We need the connecting piece between a breaker's handle and the pawl that drives its contacts. It hooks into one hole in each. Both holes are 1.3 mm in diameter, with parallel axes 10.16 mm apart, and both parts turn against the link as the handle swings 90°.

Sideways positions count from the case's mid-plane. The link goes in from the left, where both parts have their faces at 2.85 mm. A case rib at 4.8 mm then closes off that side. To the right, the pawl ends at 0.9 mm, and the contact lever moves past at 1 mm, so nothing may stick out there.

The contact and opening springs load the link with about 25 N in compression, each time the breaker is closed and for as long as it stays on. Indoor air, -5 to 40 °C. Quantity: 500,000 a year.

Bent wire makes both pivots and the bar between them in one piece, with no heads or joints. I use a U of hard-drawn stainless wire, 1.2 mm thick, which turns in the 1.3 mm holes with 0.05 mm a side.

The bar's middle lies 4 mm left of the mid-plane. That leaves 0.55 mm to the handle and pawl, and 0.2 mm to the rib. The rib keeps the link in, so the legs need no clips. They end 0.6 mm right of the mid-plane, 0.3 mm inside the pawl, and stay clear of the lever.

The push acts about 2.9 mm to the side of the bar and so bends it: 25 x 2.9 = 73 N·mm. The stress is 32 x 73 / (π x 1.2³), about 430 MPa, which hard-drawn wire carries.

The two bends have 0.7 mm inside radius. This leaves the legs straight over nearly all their length in the holes.

The model, in OpenSCAD:

```openscad
// Link. z = 0 is the case's mid-plane and +z points to its left; the leg at x = 0 goes into the handle.

$fn = 96;
eps = 0.01;

PIVOT = [66, 47];
CRANK_R = 4.7;
CRANK_OFF = 185;
FULCRUM = [52.5, 31];
LEVER_OFF = 12;
PAWL_AT = 11.4;
PAWL_EYE = [-1, 3.2];
RESET = 8;
LINK_D = 1.2;
LINK_Z = 4;
LINK_BEND = 1.3;
LINK_END = -0.6;

function polar(r, angle) = r * [cos(angle), sin(angle)];
function turned(p, angle) = polar(p.x, angle) + polar(p.y, angle + 90);

CRANK = PIVOT + polar(CRANK_R, CRANK_OFF);
EYE = FULCRUM + turned([PAWL_AT, 0] + turned(PAWL_EYE, -RESET), LEVER_OFF);

module link(span, wire, bend) {
    translate([span / 2, 0, 0]) {
        // the bar across the top
        translate([0, 0, LINK_Z])
            rotate([0, 90, 0])
                cylinder(d = wire, h = span - 2 * bend + 2 * eps, center = true);

        // a leg and its bend at each end
        for (side = [0, 1])
            mirror([side, 0, 0]) {
                translate([span / 2, 0, LINK_END])
                    cylinder(d = wire, h = LINK_Z - bend - LINK_END + eps);
                translate([span / 2 - bend, 0, LINK_Z - bend])
                    rotate([90, 0, 0])
                        rotate_extrude(angle = 90)
                            translate([bend, 0])
                                circle(d = wire);
            }
    }
}

link(norm(EYE - CRANK), LINK_D, LINK_BEND);
```
